- In a therapy glove, a strap across the palm pulls the glove down onto the hand. This part passes its pull to the back of the glove, through the gap between thumb and index finger.
- It joins two layers of 2 mm neoprene that face each other 12 mm apart: the glove's back and the flap under the strap's root.
- Datum: the line where the skin fold of the hand begins. Both layers offer at least 15 mm for sewing on the wrist side of it. On the finger side, up to 10 mm is free.
- Width at the gap: 10 mm at most, or it rubs on both digits.
- The wearer pulls the strap with about 20 N.
- It lies against skin and moves with the thumb.
- One per glove, 20,000 gloves a year.

A soft loop does this job: one strip turned over, with a leg sewn to each layer. I cut it from 1.5 mm woven polyester laminate with a soft face to the skin: it bends with the thumb but does not stretch, so the pull reaches the glove's back.

The legs are 6 mm wide, and the roll between them is 10 mm, which the gap just allows. A 20 N pull puts 20 / (6 x 1.5) = 2.2 N/mm² on the cloth of the legs. That is 3.3 N per mm of width, where woven polyester of this thickness breaks at about 20 or more. Each leg is 13 mm long, so the seams run along the pull and have more length than a cross-stitched end would offer.

The fold has an inner radius of 4.5 mm. With the cloth on both sides that makes 12 mm, the distance between the layers, so neither is drawn toward the other. The roll reaches 6 mm past the datum.

The skin sets the width of the roll. Were it as narrow as the legs, a 20 N pull round the 4.5 mm radius would press with 20 / (4.5 x 6) = 0.74 N/mm², enough to cut into the skin fold and leave a sore on a hand that feels little. So the roll has the full 10 mm, and the strip tapers to the legs between 1 and 5 mm behind the datum. That still leaves 20 / (4.5 x 10) = 0.44 N/mm², about a hundred times the 0.004 N/mm² that stops the blood in the skin, so no width that fits the gap lets the 20 N stay on. The instructions must have the strap eased after the pull, until the roll lifts freely off the skin, before it is fastened, and the skin there looked at after each session. Whether the glove stays down on the hand with the strap so eased must be tried before the part is released; if it does not, the pull needs another way to the glove's back.

The wider roll needs room on the glove. The middle of the strip lies only about 2.5 mm from the hard foot of the index finger's bellows, so the roll would run 2.5 mm into it. I ask the glove's designer to set the strip 3 mm nearer the thumb, and to cut the flap 5 mm wider on that side, so that the whole leg lies on it.

Flat, the blank is 42.5 mm long, 10 mm wide in the middle and 6 mm at the ends, which have R1 corners: a plain die-cut strip that takes its bend when it is sewn in.

The part in CadQuery (millimetres):

```python
"""Thumb web. It ties the thumb strap's root to the glove's back, so that the strap draws the glove down between thumb and index finger.
The leg on the glove's back lies on Z = 0, with the fingers toward +Y. The brief's datum is where the roll starts, at Y = -8.25."""

import math
import cadquery as cq

CLOTH = 1.5
SIDE_RADIUS = 6
WEB = (6, 13)  # each leg: width, length
ROLL_WIDTH, WEB_TAPER = 10, (1, 5)  # the wide roll spreads the pull on the skin fold; taper: start and end, behind the roll

HALF_ROLL = math.pi * (SIDE_RADIUS - CLOTH / 2) / 2
ROLL_START = (0, -HALF_ROLL, 0)
LEG_EDGE = [(ROLL_WIDTH / 2, 0), (ROLL_WIDTH / 2, -WEB_TAPER[0]), (WEB[0] / 2, -WEB_TAPER[1]), (WEB[0] / 2, -WEB[1])]

leg = (
    cq.Workplane("XY", origin=ROLL_START)
    .polyline([*LEG_EDGE, *((-x, y) for x, y in reversed(LEG_EDGE))])
    .close()
    .extrude(CLOTH)
    .edges("|Z and <Y")
    .fillet(1)
)

roll = (
    cq.Workplane("XZ", origin=ROLL_START)
    .moveTo(0, CLOTH / 2)
    .rect(ROLL_WIDTH, CLOTH)
    .revolve(180, (0, SIDE_RADIUS), (1, SIDE_RADIUS))
)

result = roll.union(leg).union(leg.mirror("XY", (0, 0, SIDE_RADIUS)))
```
